The encoder on the back of a servo motor needs a removable housing against coolant splash, which also carries the signal receptacle. With the motor's rear face as datum, it fits over a 111.94 mm spigot 7 mm high that has an O-ring in it, and is held by four M4 threads on a 130 mm circle at 45 degrees; inside, the encoder's flange is 108 mm across from 7 to 15 mm, and its cable loop reaches 62 mm back. The receptacle, 41.3 mm square with four M3 screws 31.8 mm apart and a 31.8 mm barrel, faces up with its centre at 48 mm and its seat 58.8 mm above the axis, over a 1.5 mm gasket. Output is 3,000 a year, and the inside reaches 104 °C.

A deep cup with ears and a flat pad would be slow to machine from solid, and 3,000 a year justifies a die, so it is cast in A380. The cup is 75 mm long, which leaves 10 mm behind the cable loop. Its end is 3 mm thick and its sides about 3.4 mm, with 1 degree of draft inside and out.

Only the holes and the faces that seal or seat are machined. The mouth is bored to 112 mm, 8 mm deep, with a 0.8 mm chamfer that leads over the O-ring. Four ears, 6 mm thick, take M4 × 16 screws and leave 10 mm in the threads. The pad on top is milled round a 35 mm land that stands 1.2 mm high, so the receptacle sits metal to metal and its gasket is squeezed by 20%. A 33 mm hole passes the barrel. Beside it the casting is about 5 mm thick, enough for the M3 threads.

The part in FreeCAD (millimetres):

```python
"""Encoder cover. The motor's rear face is at z = 0; z points to the rear, and y up."""

import math
import FreeCAD as App
import Part
from FreeCAD import Vector

BODY = 174
FRAME_AT, FRAME_L = 45, 170
REAR_AT = FRAME_AT + FRAME_L
DIE_STOCK = 0.6
DIE_DRAFT = 1
CUP_L = 80
SEAT_D = 112
SIGNAL_SHELL = (41.3, 31.8, 34.9, 31.8, 3.2)
GASKET_WEB = 3.05
LAND_H = 1.2
SIGNAL_LAND_R = SIGNAL_SHELL[0] / 2 - GASKET_WEB - 0.1
CAP_AT, MOTOR_L = REAR_AT + CUP_L, 370
CAP_L = MOTOR_L - CAP_AT
CAP_R, CAP_WALL, CAP_EDGE_R, CAP_BORE_L = 59, 3, 6, 8
EAR_CIRCLE, EAR_R, EAR_T = 130, 5.5, 6
CAP_PAD_H, CAP_PAD_W, CAP_SPOT_W, SIGNAL_AT, SIGNAL_HOLE = 58.8, 43, 14, 343, 33
M4_HOLE = 4.5

Y = Vector(0, 1, 0)
Z = Vector(0, 0, 1)


def polar(radius, angle):
    return radius * math.cos(math.radians(angle)), radius * math.sin(math.radians(angle))


def ring_of(diameter, count, first):
    return [polar(diameter / 2, first + k * 360 / count) for k in range(count)]


def square_of(spacing):
    return [(x * spacing / 2, y * spacing / 2) for x, y in ((1, 1), (-1, 1), (-1, -1), (1, -1))]


def lean(height, angle=DIE_DRAFT):
    return height * math.tan(math.radians(angle))


def line(a, b):
    return Part.LineSegment(a, b).toShape()


def arc(a, b, c):
    return Part.Arc(a, b, c).toShape()


EAR_POINTS = ring_of(EAR_CIRCLE, 4, 45)
SIGNAL_Z = SIGNAL_AT - CAP_AT
MOUTH_CHAMFER = 0.8
CAP_MOUTH = [
    (SEAT_D / 2 + MOUTH_CHAMFER, 0),
    (SEAT_D / 2, MOUTH_CHAMFER),
    (SEAT_D / 2, CAP_BORE_L),
    (SEAT_D / 2 - 2, CAP_BORE_L + 2),
]


def round_cone(rim_r, end_r, end_z, edge_r):
    """A cone from the die's parting plane to end_z, with its end edge rounded."""
    cone = Part.makeCone(rim_r, end_r, end_z + DIE_STOCK, Vector(0, 0, -DIE_STOCK))
    edges = [e for e in cone.Edges if abs(e.CenterOfMass.z - end_z) < 0.01]
    return cone.makeFillet(edge_r, edges)


def pad_outline(inset, z):
    """The connector pad's rounded rectangle, drawn in by inset."""
    mid = CAP_PAD_H + DIE_STOCK + lean(CAP_L) - 8
    x = CAP_PAD_W / 2 + lean(CAP_L) - inset
    low, high = mid - 8 + inset, mid + 8 - inset
    r = 2.5 - inset
    k = r * (1 - math.sqrt(0.5))
    return Part.Wire([
        line(Vector(-x + r, low, z), Vector(x - r, low, z)),
        arc(Vector(x - r, low, z), Vector(x - k, low + k, z), Vector(x, low + r, z)),
        line(Vector(x, low + r, z), Vector(x, high - r, z)),
        arc(Vector(x, high - r, z), Vector(x - k, high - k, z), Vector(x - r, high, z)),
        line(Vector(x - r, high, z), Vector(-x + r, high, z)),
        arc(Vector(-x + r, high, z), Vector(-x + k, high - k, z), Vector(-x, high - r, z)),
        line(Vector(-x, high - r, z), Vector(-x, low + r, z)),
        arc(Vector(-x, low + r, z), Vector(-x + k, low + k, z), Vector(-x + r, low, z)),
    ])


def ear_outline(inset, z):
    """The slot shape of an ear on the x axis, drawn in by inset."""
    outer = EAR_CIRCLE / 2
    inner = outer - 2 * EAR_R
    r = EAR_R - inset
    return Part.Wire([
        line(Vector(inner, -r, z), Vector(outer, -r, z)),
        arc(Vector(outer, -r, z), Vector(outer + r, 0, z), Vector(outer, r, z)),
        line(Vector(outer, r, z), Vector(inner, r, z)),
        arc(Vector(inner, r, z), Vector(inner - r, 0, z), Vector(inner, -r, z)),
    ])


def cap_casting():
    """The encoder cover as it leaves the die, parted at its rim."""
    s = DIE_STOCK
    casting = round_cone(CAP_R, CAP_R - lean(CAP_L), CAP_L, CAP_EDGE_R)
    pad_l = CAP_L - CAP_EDGE_R + 1.5 + s
    pad = Part.makeLoft([pad_outline(0, -s), pad_outline(lean(pad_l), pad_l - s)], True, True)
    ear = Part.makeLoft([ear_outline(0, -s), ear_outline(lean(EAR_T + s, 2), EAR_T)], True, True)
    ears = [ear.rotated(Vector(0, 0, 0), Z, 45 + 90 * k) for k in range(4)]
    casting = casting.multiFuse([pad] + ears).removeSplitter()
    room_r = SEAT_D / 2 - 0.4
    room = round_cone(room_r, room_r - lean(CAP_L), CAP_L - CAP_WALL, CAP_EDGE_R - CAP_WALL)
    return casting.cut(room)


cover = cap_casting()
points = [(BODY, 0), *CAP_MOUTH, (0, CAP_BORE_L + 2), (0, CAP_L + 1), (BODY, CAP_L + 1), (BODY, 0)]
profile = Part.Face(Part.makePolygon([Vector(x, 0, z) for x, z in points]))
cover = cover.common(profile.revolve(Vector(0, 0, 0), Z, 360))

for x, y in EAR_POINTS:
    cover = cover.cut(Part.makeCylinder(M4_HOLE / 2, EAR_T + 2, Vector(x, y, -1), Z))

spot_r = SIGNAL_LAND_R + CAP_SPOT_W
spot_at = Vector(0, CAP_PAD_H - LAND_H, SIGNAL_Z)
spot_face = Part.makeCylinder(spot_r, LAND_H + 5, spot_at, Y)
spot_face = spot_face.cut(Part.makeCylinder(SIGNAL_LAND_R, LAND_H, spot_at, Y))
cover = cover.cut(spot_face)

cover = cover.cut(Part.makeCylinder(SIGNAL_HOLE / 2, 12, Vector(0, CAP_PAD_H, SIGNAL_Z), -Y))
for x, z in square_of(SIGNAL_SHELL[1]):
    cover = cover.cut(Part.makeCylinder(3 / 2, 12, Vector(x, CAP_PAD_H, SIGNAL_Z + z), -Y))

result = cover.removeSplitter()
Part.show(result)
```
